This part joins a 32 mm motor to the bearing housing in front of it, in the wheel drives and cutter spindles of a small mowing robot. It must keep the two in line. Distances run forward from the motor's face.

- Motor: a 16 mm spigot, 2 mm high, and four M3 threads, 6 mm deep, on a 26 mm circle.
- Housing: its end face lies at 3.5 mm. A 34 mm bore runs from there to 5.5 mm, where it steps in to 29 mm. Three M3 threads lie on a 39 mm circle, with their screws entered from the motor's side.
- The wheel drives slide into a 45 mm tube.
- Peak torque: 4 N·m.
- Dry inside, but near mud and water.
- Six to a robot, 600 a year.

Alignment decides the shape. A 33.97 mm pilot enters the housing's 34 mm bore, and a 16.05 mm hole takes the motor's spigot. Both are turned in one chucking from 6061 bar, so they share an axis.

The plate is 3.5 mm thick and 44.5 mm across, which passes the 45 mm tube. The pilot adds 1.5 mm and stops 0.5 mm short of the housing's step.

That step leaves no room for raised heads on the four motor screws, so their holes are countersunk to 6.75 mm, just inside the pilot's edge. The three housing screws have plain 3.2 mm holes outside the motor's case. At 4 N·m they share 4 / (3 × 0.0195) = 68 N each, which is little for M3. The holes are drilled in a jig.

The model, in CadQuery:

```python
"""Motor flange."""

import cadquery as cq

FLANGE_T, PILOT_END, PILOT_D = 3.5, 5, 34
FLANGE_OUT = [(43.9, 0), (44.5, 0.3), (44.5, FLANGE_T), (PILOT_D - 0.03, FLANGE_T), (PILOT_D - 0.03, PILOT_END - 0.3), (PILOT_D - 0.65, PILOT_END)]
FLANGE_IN = [(16.7, 0), (16.05, 0.3), (16.05, PILOT_END)]


def make_motor_flange():
    return (
        cq.Workplane("XZ")
        .polyline([(d / 2, z) for d, z in [*FLANGE_OUT, *reversed(FLANGE_IN)]])
        .close()
        .revolve(360, (0, 0), (0, 1))
        .faces(">Z")
        .workplane(origin=(0, 0, 0))
        # the motor's four threads and the housing's three
        .polarArray(26 / 2, 45, 360, 4)
        .cskHole(3.4, 6.75, 90)
        .polarArray(39 / 2, 30, 360, 3)
        .hole(3.2)
    )


result = make_motor_flange()
```
